Six rollers, 6 x 10 mm, lock a starter's clutch; this piece holds their springs and must carry springs and rollers together into the clutch cup before the 25 mm race goes in. Seen from the front, with a roller's centre at (15.5, 0) mm, its spring starts at (14.35, -8.22) and pushes at 82° to the x axis with up to 4.5 N. The spring has 0.35 mm wire, is 3.7 mm across and 5.3 long. The pattern repeats every 60°. The cup's hollow is 11.7 mm deep and 35 mm across between its pockets. Each pocket has a ramp of 18.5 mm radius about (0.15, -2.16), a side wall 2.65 mm outside the spring's axis, and a back wall 1.9 mm behind the spring, with R3 between them. Rollers need about 0.5 mm of end play. It works in grease at -30 to +110 °C, and 100,000 are needed yearly.

The springs press lightly and the shape is intricate, so one moulding in PA6-GF30 does the job.

Its floor follows the cup's hollow with 0.15 mm of play, so the cup itself keys it. At 1.2 mm thick it leaves the rollers 11.7 - 1.2 - 10 = 0.5 mm. The 25.6 mm hole clears the race.

Six posts each carry a peg, 3.1 mm thick at its root, that grips the spring's 3 mm bore and tapers to 2.2 mm. A cheek beside the spring keeps it off the race. The back of each post is hollowed to the roller's path: until the race is in, the neighbouring spring presses its roller into that hollow, and the loaded cage stays together.

Windows through the floor let mould pins form the undersides of the pegs without slides. A flat on the rim, 17.8 mm from the axis, leaves the gate's vestige about 0.7 mm to the cup.

CAD program (CadQuery, mm):

```python
"""Spring holder."""

import math

import cadquery as cq

EDGE = 0.5  # small chamfers and fillets
RACE_D = 25
POCKET_BACK, POCKET_R = 1.9, 3  # room and corner behind each spring, where the cup's wall is stressed most
LOBE_D = 35  # the lobes between the pockets key the spring holder
ROLLERS = 6
ROLLER_D = 6
ROLLER_L = 10
WEDGE = 8  # degrees between ramp and race: it locks from a friction of 0.07
RAMP_AHEAD = 11  # degrees: it closes 0.41, for 0.15 of scatter, 0.1 of give at full torque and 0.16 of wear
RAMP_BEHIND = 7  # degrees: it opens 0.26, so that the tightest pocket lets go with the cup 0.1 off centre
TRACK_R = (RACE_D + ROLLER_D) / 2
ROLLER_AT = (TRACK_R, 0, 0)
RAMP_CENTRE = cq.Vector(TRACK_R * (1 - math.cos(math.radians(WEDGE))), -TRACK_R * math.sin(math.radians(WEDGE)), 0)
COIL_D = 3.7
COIL_WIRE = 0.35
COIL_L = 5.3
COIL_HEADING = 82
COIL_BORE = COIL_D - 2 * COIL_WIRE
SEAT = cq.Location(ROLLER_AT, (0, 0, 1), COIL_HEADING) * cq.Location((-ROLLER_D / 2 - COIL_L, 0, 0))
COIL_AT = SEAT * cq.Location((0, 0, ROLLER_L / 2), (0, 1, 0), 90)
HOLDER_T, HOLDER_HOLE, HOLDER_PLAY, DRAFT = 1.2, 25.6, 0.15, 1
GATE_FLAT = 17.8  # from the axis: this flat on the rim leaves 0.7 to the cam wall for the gate's vestige
SEAT_W, POST_H, POST_BACK, POST_IN = 5, 7.5, 2.9, 4  # the post reaches so far behind and inside its peg
CHEEK_L, CHEEK_AT, WINDOW_L, WINDOW_W = 3, 2, 2.6, 3.9
PEG_L, PEG_TIGHT, PEG_TIP_D = 2.2, 0.1, 2.2


def polar(radius, degrees):
    """The point at this radius and angle."""
    return radius * math.cos(math.radians(degrees)), radius * math.sin(math.radians(degrees))


def turned(point, degrees):
    """The point, turned about the axis."""
    return (cq.Location((0, 0, 0), (0, 0, 1), degrees) * cq.Location(point)).toTuple()[0][:2]


def towards(centre, point, distance):
    """The point at this distance from the centre, on the way to another point."""
    return centre + (point - centre).normalized() * distance


def lobe_angle(centre, radius, side):
    """The angle at which a fillet between a lobe and a pocket's round end stands."""
    reach, away = LOBE_D / 2 + EDGE, centre.Length
    swing = math.acos((reach**2 + away**2 - (radius + EDGE) ** 2) / (2 * reach * away))
    return math.degrees(math.atan2(centre.y, centre.x) + side * swing)


def around(part):
    """One copy of the part for each roller."""
    shape = part.val()
    return cq.Workplane().polarArray(0, 0, 360, ROLLERS).eachpoint(lambda loc: shape.moved(loc))


def roller_way():
    """The room that a roller sweeps along its ramp."""
    start, end = WEDGE - RAMP_BEHIND, WEDGE + RAMP_AHEAD
    middle = (start + end) / 2
    inner, outer = TRACK_R - ROLLER_D / 2, TRACK_R + ROLLER_D / 2
    return (
        cq.Workplane("XY", origin=RAMP_CENTRE)
        .moveTo(*polar(outer, start))
        .threePointArc(polar(outer, middle), polar(outer, end))
        .tangentArcPoint(polar(inner, end), relative=False)
        .threePointArc(polar(inner, middle), polar(inner, start))
        .tangentArcPoint(polar(outer, start), relative=False)
        .close()
        .extrude(HOLDER_T)
    )


def cam_section(play):
    """The hollow of the cam cup: pockets that each have a ramp and room for a spring, with low lobes between them.

    The outline lies inside the cup's wall by the play.
    """
    pitch = 360 / ROLLERS
    lobe_r, roller_r, corner_r = LOBE_D / 2 - play, ROLLER_D / 2 - play, POCKET_R - play
    along, outward = cq.Vector(polar(1, COIL_HEADING)), cq.Vector(polar(1, COIL_HEADING - 90))

    # Centres of the corner behind the spring and of the roller at both ends of its way
    corner_at = cq.Location((POCKET_R - POCKET_BACK, POCKET_R - SEAT_W / 2 - HOLDER_PLAY, 0))
    corner = cq.Vector((SEAT * corner_at).toTuple()[0])
    behind = RAMP_CENTRE + cq.Vector(polar(TRACK_R, WEDGE - RAMP_BEHIND))
    ahead = RAMP_CENTRE + cq.Vector(polar(TRACK_R, WEDGE + RAMP_AHEAD))

    # Centres of the small fillets
    back, front = lobe_angle(corner, POCKET_R, -1), lobe_angle(ahead, ROLLER_D / 2, 1)
    back_fillet = cq.Vector(polar(LOBE_D / 2 + EDGE, back))
    front_fillet = cq.Vector(polar(LOBE_D / 2 + EDGE, front))
    depth = POCKET_R + EDGE - (behind - corner).dot(outward)
    wall_fillet = behind + outward * depth - along * math.sqrt((ROLLER_D / 2 + EDGE) ** 2 - depth**2)

    # The centre of each arc, or None for the straight wall, and the point where it ends
    path = [
        (back_fillet, towards(corner, back_fillet, corner_r)),
        (corner, corner + outward * corner_r),
        (None, wall_fillet - outward * (EDGE + play)),
        (wall_fillet, towards(behind, wall_fillet, roller_r)),
        (behind, towards(RAMP_CENTRE, behind, TRACK_R + roller_r)),
        (RAMP_CENTRE, towards(RAMP_CENTRE, ahead, TRACK_R + roller_r)),
        (ahead, towards(ahead, front_fillet, roller_r)),
        (front_fillet, cq.Vector(polar(lobe_r, front))),
        (cq.Vector(0, 0, 0), cq.Vector(polar(lobe_r, back + pitch))),
    ]
    outline = cq.Workplane("XY").moveTo(*polar(lobe_r, back))
    for roller in range(ROLLERS):
        start = cq.Vector(polar(lobe_r, back))
        for centre, end in path:
            if centre is None:
                outline = outline.lineTo(*turned(end, roller * pitch))
            else:
                middle = towards(centre, (start + end) * 0.5, (end - centre).Length)
                outline = outline.threePointArc(turned(middle, roller * pitch), turned(end, roller * pitch))
            start = end
    return outline.close()


def peg_windows():
    """Room for the mould's pins that form the undersides of the holder's pegs."""
    sunk = (WINDOW_L - PEG_L) / 2
    corner = SEAT * cq.Location((-sunk, CHEEK_AT + sunk - WINDOW_W, 0))
    window = (
        cq.Workplane(cq.Plane(corner))
        .rect(WINDOW_L, WINDOW_W, centered=False)
        .extrude(HOLDER_T + ROLLER_L / 2, taper=DRAFT)
    )
    return around(window)


# Each post has a peg for its spring, a cheek that keeps the spring off the race,
# and a hollow back into which the spring before it presses its roller until the race is in
cam, way, windows, grip = cam_section(HOLDER_PLAY), roller_way(), peg_windows(), (COIL_BORE + PEG_TIGHT) / 2
floor = (
    cam.moveTo(0, 0)
    .circle(HOLDER_HOLE / 2)
    .extrude(HOLDER_T)
    .cut(cq.Workplane("YZ", origin=(GATE_FLAT, 0, 0)).rect(LOBE_D, LOBE_D).extrude(ROLLER_D))
)
peg = (
    cq.Workplane("XZ")
    .polyline([(0, -EDGE), (grip, -EDGE), (grip, 2 * COIL_WIRE), (PEG_TIP_D / 2, PEG_L), (0, PEG_L)])
    .close()
    .revolve(360, (0, 0, 0), (0, 1, 0))
)
peg = cq.Workplane(obj=peg.val().moved(cq.Location((0, 0, HOLDER_T)) * COIL_AT))
post = (
    cq.Workplane(cq.Plane(SEAT))
    .polyline([(-POST_BACK, -SEAT_W), (0, -SEAT_W), (0, CHEEK_AT), (CHEEK_L, CHEEK_AT), (CHEEK_L, POST_IN),
               (-POST_BACK, POST_IN)])
    .close()
    .extrude(HOLDER_T)
    .intersect(floor)
    .cut(way.rotate((0, 0, 0), (0, 0, 1), -360 / ROLLERS))
    .faces(">Z")
    .wires()
    .toPending()
    .extrude(POST_H, taper=DRAFT / 2, combine=False)
)
holder = floor.union(around(post)).cut(windows).union(around(peg))

result = holder
```
